Two removable pins hang a grab on an excavator; the yearly need is 240. Each passes through the machine's 65 mm eye, which fills the 221 mm between two bosses. From the middle, the bosses run from 110.5 mm to 174.5 mm on one side and to 202.5 mm on the other, both bored 65 mm. An M16 bolt crosses the longer boss at 184.5 mm and holds the pin. Prying can load a pin with about 410 kN. Crews drive the pins in and out in mud.

Bending governs. With the load spread over 221 mm and the bosses bearing at their inner edges, it is 410 × 0.221 / 8 = 11.3 kN m, or 425 MPa. If they bear at mid-length it is about 720 MPa, past the 650 MPa or so at which 42CrMo4 yields, so prying has to be tested.

The steel is induction-hardened for wear while the core stays tough, then ground to 64.8 mm for 0.2 mm of play. It is oiled, since paint would scrape off in the bores.

At 388 mm the pin stands 3 mm out of the long boss and 8 mm out of the short one, so both bosses bear over their whole length. The 17 mm cross hole is 21 mm from one end. Chamfers of 1.5 mm lead the pin in.

The model, in CadQuery:

```python
"""Mounting pin, along z from its locked end at z = 0; the middle between the bosses lies at z = PIN_END."""

import cadquery as cq

MOUNT_SPREAD, PIN_D = 221, 65
PIN_PLAY = 0.2
HEAD_T, HEAD_GAP = 20, 265
LOCK_BOSS_H = 50
LOCK_AT = 32
LOCK_HOLE = 17
MOUNT_PIN_PROUD = 8
PIN_TAIL = 3
PIN_CHAMFER = 1.5
HEAD_OUT = HEAD_GAP / 2 + HEAD_T
BOSS_H = (HEAD_GAP - MOUNT_SPREAD) / 2
PIN_END = HEAD_OUT + LOCK_BOSS_H + PIN_TAIL  # from the middle between the bosses to the pin's locked end
PIN_HOLE_AT = LOCK_BOSS_H + PIN_TAIL - LOCK_AT
MOUNT_PIN_L = PIN_END + HEAD_OUT + BOSS_H + MOUNT_PIN_PROUD
length = MOUNT_PIN_L

pin = (
    cq.Workplane("XY")
    .circle((PIN_D - PIN_PLAY) / 2)
    .extrude(length)
    .edges("%CIRCLE")
    .chamfer(PIN_CHAMFER)
)
lock_hole = (
    cq.Workplane("YZ", origin=(0, 0, PIN_HOLE_AT))
    .circle(LOCK_HOLE / 2)
    .extrude(PIN_D, both=True)
)

result = pin.cut(lock_hole)
```
